- In a robot joint, a thin steel tube leads cables through a hollow reducer. This piece holds the tube on the reducer's output and keeps grease in.
- Datum: the output's end face.
- The output has a 110.1 mm bore and four M5 threads on a 130 mm circle.
- The tube's bore is 59 mm. Its ground end, 63.06 mm across, starts at a 65 mm shoulder 3 mm inside the face and ends 13 mm outside it.
- The tube's far end runs in a lip seal about 160 mm away, so it must run true.
- Room outside the face: a 152 mm hole.
- Loads: seal drag, at most 5 N m, and 200 N along the tube.
- 1,200 a year.

The tube has to run true at a seal 160 mm away, and welding would pull it askew. I press it in instead. The hub's bore is 63 mm, so the tube has 0.06 mm of interference. That gives about 10 MPa over 3,200 mm², and with a friction of 0.12 it holds 3.8 kN, far above the 200 N asked.

The hub is 16 mm long with a 7.5 mm wall, which keeps it stiffer than the tube. A pilot of 110.05 mm, 3 mm long, centres the piece with 0.05 mm of play, and the flange face squares it.

The flange is 144 mm across and 6 mm thick, 4 mm clear of the hole round it. A face groove between pilot and screws takes a 2 mm O-ring against the grease. All of these are round, so the piece is turned from S355, parted off and drilled with four 5.5 mm holes.

CAD program (CadQuery, mm):

```python
"""Tube flange. The output's end face lies at z = 70, and +z points out of the reducer."""

import cadquery as cq

BREAK = 0.5
CARRIER_BORE = 0.1
FACE = 70
INPUT_D = 110
TUBE_D = 65
FLANGE_D, FLANGE_T = 144, 6
SCREWS, SCREW_PCD, SCREW_CLEAR = 4, 130, 5.5  # ISO 273
RING_BORE, RING_CORD, GROOVE_WIDTH, GROOVE_DEPTH = 115, 2, 3, 1.5  # an O-ring and its groove

# the tube flange's pilot centres it in the carrier's bore, and the ground tube is pressed into its hub up to a step
PILOT, PLAY, LENGTH, WALL, STEP = 3, 0.05, 13, 7.5, 1

bore = TUBE_D - 2 * STEP
pilot_d = INPUT_D + CARRIER_BORE - PLAY
hub_d = bore + 2 * WALL
back = FACE + FLANGE_T
groove_d = RING_BORE + RING_CORD

pilot = (
    cq.Workplane("XY", origin=(0, 0, FACE - PILOT))
    .circle(pilot_d / 2)
    .extrude(PILOT)
    .faces("<Z")
    .edges()
    .chamfer(BREAK)
)

hub = (
    cq.Workplane("XY", origin=(0, 0, back))
    .circle(hub_d / 2)
    .extrude(LENGTH - FLANGE_T)
    .faces(">Z")
    .edges()
    .chamfer(BREAK)
)

groove = (
    cq.Workplane("XY", origin=(0, 0, FACE))
    .circle((groove_d + GROOVE_WIDTH) / 2)
    .circle((groove_d - GROOVE_WIDTH) / 2)
    .extrude(GROOVE_DEPTH)
)

result = (
    cq.Workplane("XY", origin=(0, 0, FACE))
    .circle(FLANGE_D / 2)
    .extrude(FLANGE_T)
    .edges("%CIRCLE")
    .chamfer(BREAK)
    .union(pilot)
    .union(hub)
    .faces(">Z")
    .workplane()
    .hole(bore)
    # tube screws
    .faces(">Z")
    .workplane()
    .polarArray(SCREW_PCD / 2, 180 / SCREWS, 360, SCREWS)
    .hole(SCREW_CLEAR)
    .cut(groove)
)
```
